On the moving carriage of a welding robot, a wire feeder of 29 kg rests tilted at 58° on this piece, which is welded onto two upright 6 mm gussets standing 62 mm to each side of the middle. Counted down the slope from the feeder's upper pair of M6 threads, which are 190 mm apart, a second pair follows at 90 mm, and the feeder's welding cable, gas hose and control lead come out of its underside between 185 and 245 mm, within 45 mm of the middle. A mast's foot starts 125 mm to one side, there is spatter about, and 60 are needed a year.

A flat plate between feeder and gussets needs only an outline and holes, so it is laser-cut from 6 mm S235, the gussets' own thickness, and painted after welding.

It measures 390 × 248 mm. The half width of 124 mm supports the 190 mm screw spacing with a good margin and just clears the mast's foot.

A window of 250 × 100 mm lets the cable, hose and lead leave straight down through the plate. Its edges are 50 mm from the middle, which leaves 9 mm of plate inside each gusset for the weld.

Of the feeder's 285 N, 285 × sin 58° = 240 N pulls down the slope, or 60 N for each M6 screw. The 6.6 mm holes give the usual play for a bought unit. Two further pairs of 6.6 mm holes lie 28 mm above and below the upper pair.

The part in FreeCAD (millimetres):

```python
"""Cradle slope: x runs up the slope and is 0 at the upper edge, so the feeder's upper threads are at x = -50; z = 0 is the underside."""

import FreeCAD as App
import Part
from FreeCAD import Vector

CLEAR = {3: 3.4, 4: 4.5, 5: 5.5, 6: 6.6, 8: 9, 12: 14}
CAR_L = 250
SLOPE_L = 390
CRADLE_T = 6
SLOPE_WINDOW = (-190, 250, 100)  # middle, length, width
FEEDER_SCREWS, SPARE_HOLES = ([(x, y) for x in row for y in (-95, 95)] for row in ((-50, -140), (-22, -78)))


def rounded_plate(x, length, width, radius):
    """A plate with round corners that starts at x and is centred on y = 0."""
    plate = Part.makeBox(length, width, CRADLE_T, Vector(x, -width / 2, 0))
    corners = [e for e in plate.Edges if e.BoundBox.ZLength > CRADLE_T / 2]
    return plate.makeFillet(radius, corners)


middle, length, width = SLOPE_WINDOW
slope = rounded_plate(-SLOPE_L, SLOPE_L, CAR_L - 2, 10)
window = rounded_plate(middle - length / 2, length, width, 15)
holes = [Part.makeCylinder(CLEAR[6] / 2, CRADLE_T, Vector(x, y, 0)) for x, y in SPARE_HOLES + FEEDER_SCREWS]

result = slope.cut([window] + holes)
Part.show(result)
```
